Flux and air enter a suction canister through a side pipe, straight at the filter. A shield is needed that takes the jet and lets the flux drop.

- Canister: stainless steel, inside radius 129 mm, axis upright. The shield is welded to its wall.
- Inlet: a pipe of 46 mm bore and 50 mm outside, pointing at the axis; its end is at radius 124.
- Filter: a cylinder of radius 95 on the same axis. It is drawn out upward past the shield and must not touch it.
- The free area round the shield must be larger than the pipe's bore.
- Flux is hard and abrasive. No pocket may collect it.
- 10 a year.

There are only 29 mm between pipe end and filter, so the shield has to be thin and close to the filter. I bend a channel from 1 mm 304 sheet. It welds to the canister, and flux doesn't scour a coating off it.

The web's inner face is at radius 102, which leaves the filter 7 mm. From the pipe's end to the web is 21 mm. The channel is 66 wide and 90 high, so it covers the 50 mm pipe by 20 mm above and below.

The two flanges run out to the canister's wall, which closes the sides. Top and bottom stay open: air leaves both ways and flux falls through, with no ledge to lie on. Each opening is about 64 × 25, or 1600 mm². Together they have nearly twice the pipe's 1660 mm².

The part in CadQuery (millimetres):

```python
"""Inlet baffle. Takes the jet of flux before the filter; it is open above and below."""

import math
import cadquery as cq

CAN_D = 260
CAN_T = 1
BAFFLE_W = 66
BAFFLE_H = 90
BAFFLE_R = 102

r = 1.5

side = BAFFLE_W / 2
wall = math.sqrt((CAN_D / 2 - CAN_T) ** 2 - side ** 2)

inside = (
    cq.Workplane("XY", origin=(BAFFLE_R + CAN_T, 0, 0))
    .box(wall - BAFFLE_R, BAFFLE_W - 2 * CAN_T, BAFFLE_H, centered=(False, True, True))
    .edges("|Z and <X")
    .fillet(r)
)

result = (
    cq.Workplane("XY", origin=(BAFFLE_R, 0, 0))
    .box(wall - BAFFLE_R, BAFFLE_W, BAFFLE_H, centered=(False, True, True))
    .edges("|Z and <X")
    .fillet(r + CAN_T)
    .cut(inside)
)
```
